- Separates the air of two fans that stand one above the other behind a common condenser. Either may run alone, and mustn't draw air back through the other's opening.
- Datum: the inner face of the shroud's rear wall, and the middle between the fans.
- From that face forward the shroud is 357.6 wide inside for 53.8. Then come the condenser's end plates, 330 apart. The fins begin at 64.8.
- Two 4.2 tapping screws come through the rear wall, 100 left and right of the middle and 8 above it.
- The fans' openings begin 20 above and below the middle.
- Load: a pressure difference of some 50 Pa, estimated.
- Warm room air, with vibration from the fans.
- 200 a year.

With one fan at rest, the other would pull air in through the idle opening instead of through its own fins. The divider is a blade across the shroud that ends 1 mm short of the fins, so hardly any air gets round it.

Its outline follows the space: 356 mm wide inside the shroud, then 328 mm between the end plates. Apart from a small notch beside the fold, that leaves about 1 mm at each side, enough to slip it in without a seal and to keep it from rattling on the walls or cutting into the fins.

The rear edge is folded up into a 16 mm flange for the two screws. It ends 4 mm below the upper fan's opening, so it doesn't stand in the air stream.

50 Pa on about 0.022 m2 is only 1.1 N, so 1.2 mm galvanised sheet is ample, and still gives the tapping screws a hold in 3.2 mm holes. One laser-cut blank with one fold makes the whole part.

The part in build123d (millimetres):

```python
"""Shroud divider. Keeps one circuit's fan from drawing air back through the other's; its flange lies on y = 0."""

import math
from build123d import *

PILOT = 3.2  # for tapping screws 4.2
FIN_L = 330
CASING_T = 1.2
CASING_Y = -292
CASING_DEEP = 100
FIN_W = 78
SHROUD_W, SHROUD_DEEP = 360, 55
SHROUD_Y = CASING_Y + CASING_DEEP / 2 + SHROUD_DEEP
DIVIDER_SCREWS = [(-100, 8), (100, 8)]
UP = (0, 0, 1)
DOWN = (0, 0, -1)
RIGHT = (1, 0, 0)
FRONT = (0, -1, 0)
LOW = (Align.CENTER, Align.CENTER, Align.MIN)


def facing(at, way, x=None):
    """A place whose z points along way; y is up unless x is given."""
    return Plane(at, x_dir=x or (RIGHT if way in (UP, DOWN) else Vector(UP).cross(Vector(way))), z_dir=way).location


def drill(d, spots, way, depth):
    with Locations(*[facing(at, way) for at in spots]):
        Cylinder(d / 2, depth, align=LOW, mode=Mode.SUBTRACT)


def block(xs, ys, zs, mode=Mode.ADD):
    with Locations(tuple(sum(span) / 2 for span in (xs, ys, zs))):
        Box(*(abs(b - a) for a, b in (xs, ys, zs)), mode=mode)


def rounded_path(points, radii):
    """Straights and arcs through the corners."""
    points, edges = [Vector(p) for p in points], []
    start = points[0]
    for a, corner, b, r in zip(points, points[1:], points[2:], radii):
        back, on = (a - corner).normalized(), (b - corner).normalized()
        half = math.radians(back.get_angle(on)) / 2
        enter, leave = corner + back * (r / math.tan(half)), corner + on * (r / math.tan(half))
        edges += [Edge.make_line(start, enter), Edge.make_three_point_arc(enter, corner + (back + on).normalized() * (r / math.sin(half) - r), leave)]
        start = leave
    return edges + [Edge.make_line(start, points[-1])]


def bent_section(points, t, r):
    """Sheet of thickness t to the left of the line through the points, bent at an inside radius r."""
    points = [Vector(p) for p in points]
    ways = [(b - a).normalized() for a, b in zip(points, points[1:])]
    lefts = [Vector(-w.Y, w.X) for w in ways]
    far = [p + (a + b) * (t / (1 + a.dot(b))) for p, a, b in zip(points, lefts[:1] + lefts, lefts + lefts[-1:])]
    outside = [a.cross(b).Z > 0 for a, b in zip(ways, ways[1:])]
    ends = [Edge.make_line(points[k], far[k]) for k in (0, -1)]
    return Face(Wire(rounded_path(points, [r + t * o for o in outside]) + rounded_path(far, [r + t * (not o) for o in outside]) + ends))


def fold(plane, points, t, width):
    """A folded strip whose section lies in the plane, with an inside radius of one thickness."""
    extrude(plane * bent_section(points, t, t), amount=width / 2, both=True)


wide, narrow = SHROUD_W / 2 - 2, FIN_L / 2 - 1
step, fins = CASING_T + 1 - SHROUD_DEEP, CASING_Y + FIN_W / 2 + 1 - SHROUD_Y + CASING_T
with BuildPart() as divider:
    fold(Plane.YZ, [(fins, 0), (0, 0), (0, 2 * DIVIDER_SCREWS[0][1])], CASING_T, 2 * narrow)
    block((-wide, wide), (step, -3 * CASING_T), (0, CASING_T))
    drill(PILOT, [(x, 0, z) for x, z in DIVIDER_SCREWS], FRONT, CASING_T)

result = divider.part
```
